Ten of these posts hold the two plates of a drone's frame 64 mm apart around its battery bay. Each is gripped by one M4 screw through either plate, entering up to 9 mm. Eight of them also carry the battery box, which hangs from the lower screws and pulls on each post with about 120 N at full thrust. The other two stand on a web only 16 mm wide, with a battery on either side. They live outdoors in spray, and the yearly need is 600.

The length is given, 64 mm, so the choices are the diameter and the threads. I take 10 mm round bar of 6061: it leaves 3 mm of metal round an M4 thread and stays 3 mm inside each edge of the 16 mm web. The pull of 120 N over the 66 mm² beside the thread is under 2 MPa, so strength doesn't call for more.

Bar of the finished diameter needs no turning along its length. Each end is faced, chamfered by 0.5 mm and tapped 11 mm deep, which leaves 2 mm beyond the longest screw. Both ends are alike, so a post can't go in upside down. Anodising protects it from the wet.

The part in FreeCAD (millimetres):

```python
"""Standoff."""

import FreeCAD as App
import Part
from FreeCAD import Vector

FRAME_H = 64
PITCH = {3: 0.5, 4: 0.7, 5: 0.8, 6: 1, 8: 1.25}  # ISO metric coarse
STANDOFF_D, STANDOFF_THREAD = 10, 11


def drill(shape, places, d, depth):
    """Holes that go from the point of each place along its direction."""
    return shape.cut([Part.makeCylinder(d / 2, depth, point, direction) for point, direction in places])


def tap(shape, places, d, depth):
    """Blind threads, with the core hole running on below them."""
    shape = drill(shape, places, d, depth)
    return drill(shape, places, d - PITCH[d], depth + 2 * PITCH[d])


standoff = Part.makeCylinder(STANDOFF_D / 2, FRAME_H, Vector(0, 0, -FRAME_H / 2))
standoff = standoff.makeChamfer(0.5, [e for e in standoff.Edges if isinstance(e.Curve, Part.Circle)])
ends = [(Vector(0, 0, side * FRAME_H / 2), Vector(0, 0, -side)) for side in (1, -1)]
standoff = tap(standoff, ends, 4, STANDOFF_THREAD)

result = standoff
Part.show(result)
```
